In a welding robot's elbow, one motor sits in a pocket open to the outside, next to a room with a toothed belt and wiring. This part hangs behind the elbow's 2 mm aluminium side cover and keeps dust and spatter from passing between them; it need not seal. From the motor's axis, the motor and the cast boss behind it reach 40 mm up and to each side, and the boss begins 77 mm behind the cover. A wider cast face stands 87 mm behind the cover. Another motor's underside lies 44.4 mm above the axis. Cast walls stand 46 mm in front of and behind the axis, with their tops 24 mm below it in front and 24 mm above it behind. The front wall has an 18 mm gap, from 55 to 73 mm behind the cover, through which the pocketed motor's leads pass. Cover and part come off together, sideways, over the motor. The yearly number is 1,500.

Only 4.4 mm lies between the two motors, so the roof has to be thin: 1 mm sheet with 1 mm of air below and 2.4 mm above. A moulded or cast hood would need more.

The shape is a hood with two unequal legs, laser cut and bent twice. It is 90 mm wide outside, which leaves 1 mm to each cast wall. The front leg is 76 mm high and the rear leg 28 mm, so each overlaps its wall by 10 mm. Dust must turn through a narrow gap, yet nothing touches when the cover is pulled off. The leads' gap in the front wall is the exception: the hood alone leaves it open below the leg, 18 mm wide and some 16 mm high, and the leads fill only part of it, so dust and spatter could pass. A longer leg would strike the leads as the cover slides on. The elbow's designer is therefore asked for a block of silicone sponge with a slit hole for each lead, pressed into the gap round the leads before the cover goes on. It is 22 mm wide, to grip in the 18 mm gap, and 26 mm high: the 16 mm below the leg and the 10 mm that the leg overlaps. At 7 mm it is as thick as the wall, so the hood still passes it with 1 mm of air. The model still lacks this block, and until it is fitted dust and spatter can pass there. The hood is 86 mm deep and reaches 9 mm over the boss, 1 mm short of the wider cast face. 5052 bends on a 1 mm inner radius and welds to the aluminium cover. The pair is powder coated after welding, so the coating also covers the seam.

The part in build123d (millimetres):

```python
"""Motor shroud, drawn on its side: x is the height over the motor's axis, y runs along that axis, and z runs rearward from the front leg's outer face. The axis lies at x = 0, z = 45."""

import math
from typing import NamedTuple
from build123d import *

REAR = (1, 0, 0)
RIGHT = (0, 1, 0)
PITCH = {3: 0.5, 4: 0.7, 5: 0.8, 6: 1, 8: 1.25, 10: 1.5, 12: 1.75, 16: 2, 17: 1, 24: 1, 25: 1.5, 32: 1.5}
TAP_DRILL = {3: 2.5, 4: 3.3, 5: 4.2, 6: 5, 8: 6.8, 10: 8.5, 12: 10.2, 17: 16, 24: 23, 32: 30.5}
DRILL_POINT = 140


def facing(way, point=(0, 0, 0)):
    """The plane through point that looks along way."""
    return Plane(point, x_dir=RIGHT if abs(way[0]) > 0.01 else REAR, z_dir=way)


def at(point, way):
    return Location(facing(way, point))


def side(y):
    """The plane of a side view: sketches are in x and z, and it looks to the left."""
    return Plane.XZ.offset(-y)


def rounded(corners):
    """A polygon of corners (x, y) or (x, y, radius)."""
    if sum(a[0] * b[1] - a[1] * b[0] for a, b in zip(corners, [*corners[1:], corners[0]])) < 0:
        corners = corners[::-1]
    with BuildSketch() as sketch:
        Polygon(*[corner[:2] for corner in corners], align=None)
        for x, y, *radius in corners:
            if any(radius):
                fillet(sketch.vertices().sort_by_distance((x, y, 0))[0], radius[0])
    return sketch.sketch


def half_section(profile):
    """The sketch that is revolved about z: corners (radius, z)."""
    return Plane.XZ * rounded(profile)


class Holes(NamedTuple):
    """Drilled holes that open along way. A blind tapped hole is drilled three pitches deeper than its thread."""

    way: tuple
    points: list
    d: float
    depth: float
    kind: str = "drill"  # or tap, ream
    blind: bool = False
    spare: float = 1  # drilled beyond a reamer

    @property
    def drill(self):
        return TAP_DRILL[self.d] if self.kind == "tap" else self.d - 0.2 * (self.kind == "ream")

    @property
    def drilled_depth(self):
        return self.depth + self.blind * {"tap": 3 * PITCH.get(self.d, 0), "ream": self.spare, "drill": 0}[self.kind]

    def solids(self):
        radius, core = self.d / 2, self.drill / 2
        profile = [(0, 0.5), (radius, 0.5), (radius, -self.depth)]
        if self.blind:
            profile += [(core, -self.depth), (core, -self.drilled_depth)] * (self.kind != "drill")
            profile += [(0, -self.drilled_depth - core / math.tan(math.radians(DRILL_POINT / 2)))]
        else:
            profile[-1:] = [(radius, -self.depth - 0.5), (0, -self.depth - 0.5)]
        tool = Solid.revolve(half_section(list(dict.fromkeys(profile))).face(), 360, Axis.Z)
        return [at(point, self.way) * tool for point in self.points]


def machine(features):
    """Cuts the features from the part that is being built."""
    for holes in (False, True):
        if tools := [solid for feature in features if isinstance(feature, Holes) == holes for solid in feature.solids()]:
            add(tools, mode=Mode.SUBTRACT)


SILL_TOP = -24
SHROUD_HALF, SHROUD_ROOF, SHROUD_SHEET = 44, 41, 1  # half the inner width, the height of the roof's underside over the motor's axis, and the thickness
SHEET = 2


class Strip(NamedTuple):
    """A strip of sheet that is bent along a path in x and z, the middle of its thickness. The inner radius is one thickness."""

    path: list
    width: float
    holes: list
    sheet: float = SHEET


SHROUD_LEG, SHROUD_TOP = 2 * SHROUD_HALF + 1.5 * SHROUD_SHEET, SHROUD_ROOF + SHROUD_SHEET / 2
MOTOR_SHROUD = Strip([(SILL_TOP - 10, SHROUD_SHEET / 2), (SHROUD_TOP, SHROUD_SHEET / 2), (SHROUD_TOP, SHROUD_LEG), (14, SHROUD_LEG)], 86, [], SHROUD_SHEET)
strip = MOTOR_SHROUD

points = [Vector(point) for point in strip.path]
normals = [(b - a).normalized().rotate(Axis.Z, 90) for a, b in zip(points, points[1:])]
faces = {1: [], -1: []}
for point, before, after in zip(points, [normals[0], *normals], [*normals, normals[-1]]):
    turn = round(before.cross(after).Z)
    for hand, corners in faces.items():
        corner = point + (before + after) * (hand * strip.sheet / 2 / (1 + before.dot(after)))
        corners.append((corner.X, corner.Y, abs(turn) * strip.sheet * (1 if turn == hand else 2)))
with BuildPart() as part:
    extrude(side(strip.width / 2) * rounded(faces[1] + faces[-1][::-1]), strip.width)
    machine(strip.holes)

result = part.part
```
